At the top of a toy helicopter's mast, a 1 mm steel shaft leaves a steel tube (2.2 mm outside, 1.6 mm inside) that turns the other way, and it needs a bearing there for a relative speed of up to 7,500 rpm. Taking the tube's end as zero, a rotor hub fixed to the shaft begins 1.2 mm above, and the bearing must stay clear of it although the cut lengths of tube and shaft scatter by some tenths. A loose cover sleeve round the tube, 2.3 mm inside and 2.8 mm outside, also ends at zero and must not climb; 300,000 a year.

Only 0.3 mm is left between shaft and tube on each side, too little for a ball bearing, so this is a plain bush. Brass runs well on steel, and at this number it is headed from wire like a tubular rivet.

The spigot is 1.5 mm across and 2 mm long, with a 1.1 mm bore. That leaves 0.05 mm on each side both inside and outside, so the bush floats and may turn with either part. The shaft's surface passes at no more than π × 1 mm × 125 rev/s = 0.39 m/s.

The flange rests on the tube's end and keeps the bush from falling in. It is 2.8 mm across, as wide as the cover sleeve, and so, with the hub above it, keeps that from climbing off. At 0.6 mm thick it leaves another 0.6 mm below the hub for the scatter in length. A small chamfer leads the spigot into the tube.

CAD program (build123d, mm):

```python
"""Mast bush."""

from build123d import *

STANDING = (Align.CENTER, Align.CENTER, Align.MIN)
HANGING = (Align.CENTER, Align.CENTER, Align.MAX)
TUBE_D, TUBE_WALL = 2.2, 0.3  # hard-drawn and plain from end to end
SHAFT_BORE = 1.1
MAST_SLEEVE_D = 2.8
BUSH_FLANGE, BUSH_L, BUSH_LEAD = 0.6, 2, (0.05, 0.2)
BUSH_D, BUSH_BORE = TUBE_D - 2 * TUBE_WALL - 0.1, SHAFT_BORE  # it floats between tube and upper hub

with BuildPart() as bush:
    Cylinder(MAST_SLEEVE_D / 2, BUSH_FLANGE, align=STANDING)
    Cylinder(BUSH_D / 2, BUSH_L, align=HANGING)
    chamfer(bush.edges().sort_by(Axis.Z)[0], BUSH_LEAD[1], BUSH_LEAD[0])
    Hole(BUSH_BORE / 2)

result = bush.part
```
